The right hand of a toy robot is a claw that glows from within; finger and thumb needn't move. It hangs from the forearm's cuff, whose end face is the datum. The cuff closes round it in two halves, leaving an opening of 12 x 8.5 mm through a floor 2.2 mm thick, with a space 28 mm across above it. A 5 mm LED with a 5.8 mm flange points down into the hand, and its flange seats 7 mm above the datum. The hand is the first thing to hit the floor in many falls from 0.85 m. A child may also pull its tip with 90 N, up to 17° off the forearm's axis. Nothing may come loose or leave a sharp edge. Production is 100,000 a year.

Light and falls choose the material: tinted polycarbonate passes the LED's light and takes blows that would crack a brittle clear plastic. The whole claw is one moulding, so no joint can work loose.

A neck of 12 x 8.4 mm fills the cuff's opening. Above its floor a flange of 19 x 14.4 mm, 2.1 mm thick, holds the hand. The neck also contains the LED's bore. With 90 N at the tip, 17° off toward front or back, it bears 26 N across at a lever of 36 mm and sees roughly 9 MPa; polycarbonate yields near 60 MPa. A 7.4 mm collar raises the LED's seat to its height.

Palm, finger and thumb are 14, 12 and 9.2 mm thick. Solid, they would sink and cool slowly, so pockets from the back core them out and leave 1.7 mm at the front of finger and thumb. The outer edges are bevelled by 1.2 mm for small hands.

Square inner corners would be notches, from which polycarbonate can crack in a fall. So the neck runs into flange and palm with a radius of 0.5 mm, which holds the peak under that pull to about twice the 9 MPa, or 18 MPa. The pockets have 0.5 mm round their floors and at least 0.8 mm where their walls meet. The neck's radii would foul square edges on the cuff's opening, so the cuff's designer is asked for a chamfer of 0.5 mm on these edges, inside and out.

The part in CadQuery (millimetres):

```python
"""Claw. The cuff's end face lies at z = -72.5, the neck's centre line at x = -29.5, y = 0.

z points up the forearm and -y to the front. The outlines are drawn at +x and mirrored at the end.
"""

import math
import cadquery as cq

DRAFT = 1  # degrees, on walls
ROOT_BLEND = 0.5  # radius in the inner corners of neck and pockets: polycarbonate cracks from notches
SEAM = cq.Plane.XZ()  # where the cuff's halves part; its normal points to the front
LEFT, RIGHT = 1, -1
FOREARM_X = 29.5
FOREARM = {RIGHT: [(-24, 8.5), (-27.5, 13.2), (-34.5, 17.6), (-44, 19.5), (-55, 18.7), (-66, 15.6)], LEFT: [(-25.5, 8.5), (-29, 13.6), (-36.5, 17.8), (-48, 19.3), (-62, 18.7), (-75.5, 16.8)]}  # z, radius
CUFF_H = 6.5
PALM = [(21.1, -72.9), (41.9, -72.9), (47, -84.8), (32.5, -89.5), (25.8, -78.9), (21.1, -76)]
FINGER = [(44, -82.4), (47.3, -89.3, 6), (44.6, -96, 8), (38.9, -102.9, 8), (28, -106.1), (24.7, -101.7), (30.1, -96.8, 8), (34.1, -85.7)]
FINGER_PLATE, FINGER_PLATE_PROUD = [(44.4, -87.6), (45.4, -89.6), (43.3, -95.4), (38.1, -101.5), (30.6, -103.7), (28.6, -100.9), (32.6, -97.4), (35.4, -90.6)], 0.5
THUMB = [(16.4, -73.2), (13.1, -77.6), (12.6, -86.1), (19.7, -86.9), (19.7, -82.9), (26.4, -77.7), (26.5, -73.2)]
THUMB_TIP = [(13.2, -82.9), (10, -86.8), (13.6, -93.6), (17.9, -94.6), (21.3, -92.5), (22.4, -88.6), (19.6, -83.9)]
CLAW_DEPTHS = (7, 6, 4.6, 5.6)  # half thickness of palm, finger, thumb and its tip
CLAW_POCKETS = [[(40.3, -76.3), (44.3, -84.2), (44.8, -89.3), (42.7, -95.2), (37.8, -101), (29, -103.6), (27.8, -102), (32.1, -97.5), (35.7, -87.9), (32.1, -84.9), (26.1, -76.3)],
                [(17.3, -75.5), (15.2, -78.1), (14.8, -84.3), (12.5, -87.1), (14.8, -91.8), (17.6, -92.5), (19.6, -91.3), (20.2, -88.8), (17.5, -82.6), (23.2, -77.3), (21.3, -75.5)]]
WRIST, WRIST_FLANGE, WRIST_T = (6, 4.2), (9.5, 7.2), 2.2  # half width, half depth; thickness of the flange and of the cuff's floor
LED_D = 5
LED_SOCKET_D = 7.4


def slope(degrees):
    return math.tan(math.radians(degrees))


def oblong(u0, u1, v0, v1):
    return [(u0, v0), (u1, v0), (u1, v1), (u0, v1)]


def outline(corners, grow=0):
    """The closed wire through the corners, moved outward by grow."""
    points = [cq.Vector(*c[:2]) for c in corners]
    way = math.copysign(1, sum(a.cross(b).z for a, b in zip(points, points[1:] + points[:1])))
    bends = []
    for k, point in enumerate(points):
        a, b = (point - points[k - 1]).normalized(), (points[(k + 1) % len(points)] - point).normalized()
        turn = way * math.atan2(a.cross(b).z, a.dot(b))
        point = point + cq.Vector(a.y + b.y, -a.x - b.x) * (way * grow / (1 + a.dot(b)))
        radius = max(corners[k][2] + math.copysign(1, turn) * grow, 0.2) if corners[k][2:] and corners[k][2] else 0
        run = radius * math.tan(abs(turn) / 2)
        bends.append((point - a * run, a, point + b * run, radius))
    edges = []
    for (start, heading, end, radius), after in zip(bends, bends[1:] + bends[:1]):
        edges += [cq.Edge.makeTangentArc(start, heading, end)] if radius else []
        edges.append(cq.Edge.makeLine(end, after[0]))
    return cq.Wire.assembleEdges(edges)


def loft(corners, plane, levels):
    """A ruled solid through the outline at each (distance along the plane's normal, grow)."""
    wires = [outline(corners, grow).moved(cq.Location(plane) * cq.Location((0, 0, w))) for w, grow in levels]
    return cq.Workplane(obj=cq.Solid.makeLoft(wires, True))


def prism(corners, plane, start, end, draft=DRAFT):
    """An outline drawn from start to end along the plane's normal, narrowing by the draft (widening, if that is negative)."""
    return loft(corners, plane, [(start, 0), (end, -abs(end - start) * slope(draft))])


def led_bore(mouth):
    """The seat of a 5 mm LED; a drop of hot melt holds its flange on the mouth."""
    profile = [(0, 0.1), (LED_D / 2 + 0.2, 0.1), (LED_D / 2 + 0.09, -0.3), (LED_D / 2 + 0.03, -5.9), (1.6, -7.9), (0, -7.9)]
    return cq.Workplane("XZ", origin=mouth).polyline(profile).close().revolve(360, (0, 0), (0, 1))


def wrist_z(hand):
    return FOREARM[hand][-1][0] - CUFF_H


def slab(corners, half, bevel=0):
    """An outline given thickness to both sides of the seam, drafted from it, its edges bevelled."""
    levels = [(0, 0), (half - bevel, -(half - bevel) * slope(DRAFT))] + [(half, -0.8 * bevel)] * bool(bevel)
    return loft(corners, SEAM, [(-w, grow) for w, grow in levels[:0:-1]] + levels)


def waist(middle, half, sunk):
    """The neck's outline, rounded into palm and flange; its wide ends lie sunk in them by this much."""
    low, high, wide = PALM[0][1] - sunk, wrist_z(RIGHT) + WRIST_T + 0.12 + sunk, half + 1
    flank = [(wide, low - 1), (wide, low), (half, low, ROOT_BLEND), (half, high, ROOT_BLEND), (wide, high), (wide, high + 1)]
    return [(middle + u, *rest) for u, *rest in flank] + [(middle - u, *rest) for u, *rest in flank[::-1]]


CLAW_LED_Z = wrist_z(RIGHT) + 7  # where the flange of its LED seats

end = wrist_z(RIGHT)
claw = slab(PALM, CLAW_DEPTHS[0], 1.2)
for corners, half in zip((FINGER, THUMB, THUMB_TIP), CLAW_DEPTHS[1:]):
    claw = claw.union(slab(corners, half, 1.2))
claw = claw.union(prism(FINGER_PLATE, SEAM, CLAW_DEPTHS[1], CLAW_DEPTHS[1] + FINGER_PLATE_PROUD, 20))

# The neck, as seen from the front and from the side; a 0.5 chamfer on the cuff's opening clears its radii
neck = slab(waist(FOREARM_X, WRIST[0], 0.02), WRIST[1] + 0.8).intersect(
    prism(waist(0, WRIST[1], 0.1), cq.Plane.YZ(), FOREARM_X - WRIST_FLANGE[0], FOREARM_X + WRIST_FLANGE[0], 0)
)
flange = slab(oblong(FOREARM_X - WRIST_FLANGE[0], FOREARM_X + WRIST_FLANGE[0], end + WRIST_T + 0.12, end + 2 * WRIST_T), WRIST_FLANGE[1])
socket_z = end + WRIST_T + 1
socket = cq.Workplane("XY", origin=(FOREARM_X, 0, socket_z)).circle(LED_SOCKET_D / 2).extrude(CLAW_LED_Z - socket_z)
claw = claw.union(neck).union(flange).union(socket).cut(led_bore((FOREARM_X, 0, CLAW_LED_Z)))

for corners, half in zip(CLAW_POCKETS, CLAW_DEPTHS[1:]):  # cored out from the back
    pocket = prism([(*corner, ROOT_BLEND + 0.3) for corner in corners], SEAM, half - 1.7, -9, -DRAFT)
    claw = claw.cut(pocket.faces("<Y").edges().fillet(ROOT_BLEND))  # rounded at its floor

result = claw.mirror("YZ")
```
